Please design the guard for the ends of a rotor's glass bandage, where loose fibres could lift and fray.

Take the end face of the rotor's aluminium end plate as datum. The plate's rim there is 101.6 outside and 94 inside. The bandage lies on the rim, 0.4 thick, and stops 1 mm short of the datum. From 9 mm inboard of the datum the bandage rises on a slope towards the magnets, which start 13 mm inboard.

The rotor turns at 3000 rpm. During assembly it slides through a stator bore of 105.9 mm, guard included. Both ends of each rotor need one, so 4,000 a year.

The guard has to cover a 102.4 mm band and still pass a 105.9 mm bore, which leaves 1.75 mm a side for glue, wall and clearance. I give 0.1 to epoxy and 1.2 to the wall. The ring is then 105 outside and clears the bore by 0.45.

The skirt reaches 8 mm inboard and stops 1 mm before the slope. Its mouth flares by 0.3 so that it does not scrape the glass. A lip 1.5 thick reaches in to 94 mm, rests on the rim's end face and sets the depth.

Stainless 304 is practically non-magnetic, so it draws little flux from the magnets close by. At 3000 rpm its own hoop stress is 7,900 kg/m³ x (16.3 m/s)² = 2 MPa. It is turned from tube, since solid bar would mostly become chips, then parted off and faced.

CAD program (CadQuery, mm):

```python
"""Securing ring."""

import cadquery as cq

LEAD_IN = 0.5
BANDAGE_T = 0.4
END_RIM_D = 101.6
END_RIM_BORE = 94
RING_D, RING_L, RING_LIP, RING_GAP = 105, 9.5, 1.5, 0.2

RING_BORE_R = (END_RIM_D + RING_GAP) / 2 + BANDAGE_T
RING_INSIDE = [
    (RING_BORE_R + 0.3, RING_LIP - RING_L),
    (RING_BORE_R, RING_LIP - RING_L + 0.8),
    (RING_BORE_R, 0),
    (END_RIM_BORE / 2, 0),
    (END_RIM_BORE / 2, RING_LIP),
]

ring = (
    cq.Workplane("XZ")
    .polyline([
        *RING_INSIDE,
        (RING_D / 2 - LEAD_IN, RING_LIP),
        (RING_D / 2, RING_LIP - LEAD_IN),
        (RING_D / 2, RING_LIP - RING_L),
    ])
    .close()
    .revolve(360, (0, 0), (0, 1))
)

result = ring
```
